This is the lower half of a quadcopter's detachable arm, for a rotor turning clockwise from above; 60,000 are needed a year. From the rotor axis, with x outward and z up from the joint with the upper half, the arm plugs into a socket from x -94 to -116 that is 10.2 mm wide and 6.4 deep at its mouth, tapers 0.6° a side and has its lower corners cut 3 mm at -y and 1.3 mm at +y; a connector takes its mate's 4 x 10.4 mm nose through the arm's tip and has a neck at x -105.8, 4 mm wide and 10.4 high about z 3.8, whose lowest 2.6 mm are only 2 wide; a latch bridge sits at x -77 to -74, and a 27 x 9 mm light board at x -69, z -4.5, with screws 22 mm apart over a 12.8 x 6.2 mm lens. The drive carrier rests at z -4.5 on screws at (-8, ±12.9), its 24.6 mm gear reaching z -12.5, the hub -15 and the pinion at x -14 reaching -13.2, while guard screws enter at (9.6, ±13.8), lift is 1.64 N and the motor sheds 2 W into air.

Lift of 1.64 N at 94 mm makes 154 N mm at the socket, a light load, so an ABS shell with a 1.2 mm wall serves. The spigot is 10 mm wide and 0.1 mm clear a side, with crush ribs on its bevels to take up the play. Its 3 mm bevel at -y matches the socket, and an arm of the other hand is refused.

The arm's floor lies at z -10.8, too high for pinion and hub. A keel down to z -24 makes room, and six slots in it let out the motor's air. Windows in the pod's sides and end add more air, and need three slides.

Short spigots on the carrier's bosses centre the drive before its screws go in. Tubes at (-52, ±6.6) and (-86, 0) take the screws for the upper half, and small tabs centre it. Lugs hold the latch's bridge fore and aft, and a notched rib holds the connector.

The model, in CadQuery:

```python
"""Arm bottom."""

import math
import cadquery as cq

WALL = 1.2
DRAFT = 0.6
GAP = 0.1  # between mouldings that nest
SMALL = dict(pilot=1.35, clear=1.9, head=3.7, boss=3.9, tube=5.7)  # seats of the 1.7 tapping screws
PILOT_D, PILOT_H = 3.2, 0.9  # the spigot on a boss, which centres the piece that is screwed to it
SEAM_X = -94
LEAN_DOWN = 0.21  # of the side faces, in to up
ARM_HALF = 10
ARM_END_X = -10
ARM_FLOOR = -10.8
POD_R = 20
POD_BOTTOM = ((POD_R, 0), (18.4, -7.5), (15, -13), (12.5, -15))  # radius, height: an arc through three, then a cone
FAIRING = ((-21, 9), (-9, 17.2), 0.6)  # between arm and pod: two corners on the parting, and its lean
KEEL = ((-8, -26, 13.5, 7.8), (-24, -14, 7.5, 4.5))  # height, inner end, outer end, half width
POD_WINDOW = (-4.5, 5.5, -9, -6.5)  # on each side: x from, x to, low, high
END_WINDOW_Y = (3, 9.5)  # two more look outward
KEEL_VENTS, KEEL_VENT = (-20.5, -16.5, -11, -6.5, -2, 2.5), (2.6, 4.6)  # the air leaves under the motor: x, and the size of each
BUTTON_X = (-99, -74)
ARM_SCREWS = ((-52, 6.6), (-52, -6.6), (-86, 0))
ARM_SEAT_Z = -1.5
TABS_X = (-62, -36)
SPIGOT_X, SPIGOT_HALF, SPIGOT_Z, SPIGOT_LEAN = -116, 5, -6.3, 0.03
SPIGOT_EDGE, SPIGOT_KEY = 1.3, 3  # its edges are bevelled, and one of the lower two more deeply: left or right by the rotor's hand
SPIGOT_LEAD = 0.7
CRUSH = 0.04
PLUG_RIB_X = -105.8
LATCH_LEG = 7.6
LATCH_BRIDGE = 3
PLUG_Z = 3.8
PLUG_NOSE = (4, 10.4)
PLUG_NECK = (4, 10.4)
PLUG_KEY = (2, 2.6)
LIGHT_X, LIGHT_Z, LIGHT_SCREW, LIGHT_BOARD, LIGHT_WINDOW = -69, -4.5, 11, (27, 9, 0.6), (13, 6.4)
CARRIER_SCREWS, EAR_Z = ((-8, 12.9), (-8, -12.9)), (-4.5, -2.1)
GUARD_SPAN = 55
GUARD_SCREW_R = 16.8
GUARD_SCREWS = [(GUARD_SCREW_R * math.cos(math.radians(GUARD_SPAN)), s * GUARD_SCREW_R * math.sin(math.radians(GUARD_SPAN))) for s in (1, -1)]


def ruled(*sections):
    """A solid with straight sides through polygons of space points."""
    wires = [cq.Wire.makePolygon([cq.Vector(*p) for p in s], close=True) for s in sections]
    return cq.Solid.makeLoft(wires, True)


def group(solids):
    """Several solids on one workplane, to be joined or cut together."""
    return cq.Workplane("XY").newObject(solids)


def taper(root, tip, draft=DRAFT):
    return abs(tip - root) * math.tan(math.radians(draft))


def block(x0, x1, y0, y1, z0, z1):
    (x0, x1), (y0, y1), (z0, z1) = sorted((x0, x1)), sorted((y0, y1)), sorted((z0, z1))
    return cq.Solid.makeBox(x1 - x0, y1 - y0, z1 - z0, cq.Vector(x0, y0, z0))


def rod(x, y, z0, z1, d):
    return cq.Solid.makeCylinder(d / 2, abs(z1 - z0), cq.Vector(x, y, min(z0, z1)), cq.Vector(0, 0, 1))


def cone(x, y, z0, z1, d0, d1):
    return cq.Solid.makeCone(d0 / 2, d1 / 2, abs(z1 - z0), cq.Vector(x, y, z0), cq.Vector(0, 0, 1 if z1 > z0 else -1))


def post(x, y, root, tip, d):
    """A drafted boss or core pin, d across at its tip."""
    return cone(x, y, root, tip, d + 2 * taper(root, tip), d)


def pilot(x, y, mouth, floor, d):
    """A drafted hole for a screw, d across at half its depth."""
    return post(x, y, mouth, floor, d - taper(mouth, floor))


def rib(x0, x1, y0, y1, root, tip):
    """A drafted rib or blade of steel, with these sizes at its tip."""
    (x0, x1), (y0, y1) = sorted((x0, x1)), sorted((y0, y1))
    return ruled(*([(x0 - g, y0 - g, z), (x1 + g, y0 - g, z), (x1 + g, y1 + g, z), (x0 - g, y1 + g, z)] for g, z in ((taper(root, tip), root), (0, tip))))


def within(room, shapes):
    """Bosses and ribs, trimmed to the middle of the wall that they stand on."""
    return [solid for shape in shapes for solid in shape.intersect(room.val()).Solids()]


def height_at(rows, x):
    (x0, z0), (x1, z1) = rows
    return z0 + (z1 - z0) * (x - x0) / (x1 - x0)


def beam(wall=0.0):
    """The lower half of the arm's bar along x, with leaning sides and drafted ends."""
    past, h = bool(wall), -ARM_FLOOR - wall
    top, foot = (ARM_HALF - wall - LEAN_DOWN * z for z in (-past, h))
    sections = []
    for x, tilt in ((SEAM_X + wall, taper(0, 1)), (ARM_END_X - wall, -taper(0, 1))):
        sections.append([(x + tilt * z, y, -z) for y, z in ((top, -past), (foot, h), (-foot, h), (-top, -past))])
    return ruled(*sections)


def spigot_outline(x, grow=0.0, past=0.0):
    """The lower half of the spigot's section at x, as (y, depth) from +y over to -y. It tapers toward the tip."""
    grow -= taper(x, SEAM_X) * (x < SEAM_X)
    high, half = abs(SPIGOT_Z) + grow, lambda z: SPIGOT_HALF + grow - SPIGOT_LEAN * z
    rim = {}
    for s in (1, -1):
        edge = (SPIGOT_KEY if s < 0 else SPIGOT_EDGE) + 0.58 * grow
        rim[s] = [(s * half(-past), -past), (s * half(high - edge), high - edge), (s * (half(high - edge) - edge), high)]
    return [*rim[1], *reversed(rim[-1])]


def spigot(rows, past=0.0):
    """Half of the spigot, or of the room inside it, through rows of (x, growth); its first end is drafted."""
    return ruled(*([(x + taper(0, 1) * z * (k == 0), y, -z) for y, z in spigot_outline(x, grow, past)] for k, (x, grow) in enumerate(rows)))


def neck_notch(x):
    """For the connector's neck, whose narrow foot lets it lie in one way only. The connector floats in it."""
    (wide, high), (foot, rise), play = PLUG_NECK, PLUG_KEY, 1.5 * GAP
    low, top = PLUG_Z - high / 2 - play, PLUG_Z + high / 2 + play
    return [rib(x - 0.8, x + 0.8, -half - play, half + play, top, z) for half, z in ((wide / 2, low + rise), (foot / 2, low))]


def pod(wall=0.0):
    """The round end of the arm."""
    (r0, _), (r1, z1), (r2, z2), (r3, z3) = POD_BOTTOM
    past = int(bool(wall))
    return (
        cq.Workplane("XZ")
        .moveTo(r0 - wall + 0.05 * past, past)
        .threePointArc((r1 - 0.9 * wall, z1 + 0.45 * wall), (r2 - 0.76 * wall, z2 + 0.65 * wall))
        .lineTo(r3 - 0.4 * wall, z3 + wall)
        .lineTo(0, z3 + wall)
        .lineTo(0, past)
        .close()
        .revolve(360, (0, 0, 0), (0, 1, 0))
    )


def fairing(wall=0.0):
    """The flat cheeks between arm and pod."""
    (x0, y0), (x1, y1), lean = FAIRING
    sections = []
    for z in (-bool(wall), 8 - wall):
        a, b = x0 + 0.35 * z, x1 + 0.2 * z
        ya, yb = (height_at(FAIRING[:2], x) - 1.35 * wall - lean * z for x in (a, b))
        sections.append([(a, -ya, -z), (b, -yb, -z), (b, yb, -z), (a, ya, -z)])
    return ruled(*sections)


def keel(wall=0.0):
    sections = []
    for z, x0, x1, half in KEEL:
        x0, x1, half, z, corner = x0 + 0.55 * wall, x1 - 0.72 * wall, half - 0.83 * wall, z + wall, 2.6 - 0.3 * wall
        rim = [(x0, half - corner), (x0 + corner, half), (x1 - corner, half), (x1, half - corner)]
        sections.append([(x, y, z) for x, y in [*rim, *((x, -y) for x, y in reversed(rim))]])
    return ruled(*sections)


def arm_skin(wall=0.0):
    """The arm with its spigot, below the parting. With a wall: the room inside."""
    tip = ((SPIGOT_X + wall, -wall - 0.1), (SPIGOT_X + 2, -wall)) if wall else ((SPIGOT_X, -SPIGOT_LEAD), (SPIGOT_X + 1.4, 0))
    return (
        cq.Workplane(obj=beam(wall))
        .union(spigot((*tip, (SEAM_X, -wall), (SEAM_X + 0.5 + wall, -wall)), bool(wall)))
        .union(keel(wall))
        .union(pod(wall))
        .union(fairing(wall))
    )


def crush_ribs():
    """One along each bevel of the spigot. They bite into the socket over the last 4 mm of the push, and leave the arm no play."""
    ribs = []
    for k in (1, 3):
        sections = []
        for x, proud in ((SPIGOT_X + 1.5, -0.05), (SPIGOT_X + 2.3, GAP + CRUSH), (SEAM_X + 0.4, GAP + CRUSH)):
            a, b = (cq.Vector(x, y, z) for y, z in spigot_outline(x)[k:k + 2])
            along, mid = (b - a).normalized(), (a + b) * 0.5
            inward = cq.Vector(1, 0, 0).cross(along)
            peak = mid - inward * proud
            foot = peak + inward * 0.4
            sections.append([(p.x, p.y, -p.z) for p in (foot - along * 0.7, peak, foot + along * 0.7)])
        ribs.append(ruled(*sections))
    return ribs


def spigot_ribs():
    """The spigot's side walls run on into the arm, and a rib across it holds the plug."""
    root = -15
    walls = [rib(SEAM_X + 0.6, SEAM_X + 4.5, s * (SPIGOT_HALF - WALL + 0.15), s * (SPIGOT_HALF - 0.15), root, 0) for s in (1, -1)]
    return [*walls, rib(PLUG_RIB_X - 0.5, PLUG_RIB_X + 0.5, -6, 6, root, 0)]


def side_vents(room, hand):
    """The window of the pod, cut in from one side."""
    x0, x1, z0, z1 = POD_WINDOW
    depth = POD_R - 8
    return (
        cq.Workplane("XY", origin=((x0 + x1) / 2, hand * (11 + depth / 2), (z0 + z1) / 2))
        .box(x1 - x0, depth, z1 - z0)
        .edges("|Y")
        .fillet(0.6)
        .cut(room)
        .solids()
        .vals()
    )


def end_vents(room):
    return [s for hand in (1, -1) for s in block(11, POD_R + 3, hand * END_WINDOW_Y[0], hand * END_WINDOW_Y[1], *POD_WINDOW[2:]).cut(room.val()).Solids()]


def arm_notches():
    """What is open toward the parting: the way to the plug and its neck."""
    wide, high = (v / 2 + 0.7 for v in PLUG_NOSE)
    return [rib(SPIGOT_X - 1, SPIGOT_X + WALL + 0.3, -wide, wide, 1, PLUG_Z - high), *neck_notch(PLUG_RIB_X)]


def arm_openings():
    """What is open toward the outside: screw seats, vents and the light's window."""
    cuts = [c for x, y in ARM_SCREWS for c in (post(x, y, ARM_FLOOR - 1, ARM_SEAT_Z, SMALL["head"]), rod(x, y, ARM_SEAT_Z, 0, SMALL["clear"]))]
    cuts += [rib(x - 1.1, x + 1.1, y, 2 * y, ARM_FLOOR - 1, -4.5) for x, y in ARM_SCREWS if y]  # where the side tubes break through
    (z0, x0, *_), (z1, x1, *_), (long, wide) = *KEEL, KEEL_VENT
    cuts += [rib(x - long / 2, x + long / 2, -wide / 2, wide / 2, z1 - 1, max(height_at(((x0, z0), (x1, z1)), x - long / 2), z1) + 2.5) for x in KEEL_VENTS]
    long, wide = LIGHT_WINDOW
    return cuts + [block(LIGHT_X - long / 2, LIGHT_X + long / 2, -wide / 2, wide / 2, ARM_FLOOR - 1, ARM_FLOOR + WALL)]


LIGHT_SCREWS = [(LIGHT_X + s * LIGHT_SCREW, 0) for s in (1, -1)]
BRIDGE_X = BUTTON_X[1] - LATCH_BRIDGE
LATCH_LUGS = ((BRIDGE_X - 2.15, BRIDGE_X - 0.15), (BUTTON_X[1] + 0.15, BUTTON_X[1] + 1.45))  # from and to, before and behind the latch's bridge


def latch_lug(x0, x1, y0, y1):
    """It stands on the parting, and its tip leads the latch in."""
    return ruled(*([(x0 + g, y0 + g, z), (x1 - g, y0 + g, z), (x1 - g, y1 - g, z), (x0 + g, y1 - g, z)] for g, z in ((0, 0), (taper(0, 3), 3), (0.4, 4))))


def make_arm_bottom():
    """For a clockwise rotor."""
    root, inner, lug = POD_BOTTOM[-1][1], ARM_HALF - WALL, (LIGHT_BOARD[1] / 2 + 0.6, LATCH_LEG - 0.15)
    room = arm_skin(WALL)
    arm = arm_skin().cut(room).union(group(crush_ribs()))

    bosses = [post(x, y, root, 0, SMALL["tube"]) for x, y in ARM_SCREWS] + [post(x, y, root, 0, SMALL["boss"] + 0.8) for x, y in GUARD_SCREWS]
    bosses += [post(x, y, root, EAR_Z[0], SMALL["boss"] + 0.6) for x, y in CARRIER_SCREWS] + [post(x, y, root, LIGHT_Z, SMALL["boss"]) for x, y in LIGHT_SCREWS]
    bosses += [rib(x - 2, x + 2, s * (inner - 1.5), s * ARM_HALF, root, 0) for x in TABS_X for s in (1, -1)]
    bosses += [rib(x0, x1, s * lug[0], s * ARM_HALF, root, 0) for x0, x1 in LATCH_LUGS for s in (1, -1)] + spigot_ribs()
    arm = arm.union(group(within(arm_skin(WALL / 2), bosses)))

    tabs = [rib(x - 1.8, x + 1.8, s * (inner - 1.4), s * (inner - 0.3), 0, 2) for x in TABS_X for s in (1, -1)]  # they centre the arm top
    lugs = [latch_lug(x0, x1, *sorted((s * lug[0], s * lug[1]))) for x0, x1 in LATCH_LUGS for s in (1, -1)]
    fork = rib(PLUG_RIB_X - 0.45, PLUG_RIB_X + 0.45, -3.35, 3.35, 0, PLUG_Z + 0.2)  # the plug stands in this fork
    spigots = [cone(x, y, EAR_Z[0], EAR_Z[0] + PILOT_H, PILOT_D, PILOT_D - 0.4) for x, y in CARRIER_SCREWS]  # they centre the carrier
    arm = arm.union(group(tabs)).union(group(lugs)).union(fork).union(group(spigots))

    pilots = [pilot(x, y, 0, -5.2, SMALL["pilot"]) for x, y in GUARD_SCREWS]
    pilots += [pilot(x, y, EAR_Z[1], EAR_Z[1] - 7, SMALL["pilot"]) for x, y in CARRIER_SCREWS]
    pilots += [pilot(x, y, LIGHT_Z, ARM_FLOOR + WALL, SMALL["pilot"]) for x, y in LIGHT_SCREWS]
    return (
        arm.cut(group(pilots))
        .cut(group(arm_notches()))
        .cut(group(arm_openings()))
        .cut(group(side_vents(room, 1) + side_vents(room, -1) + end_vents(room)))
    )


result = make_arm_bottom()
```
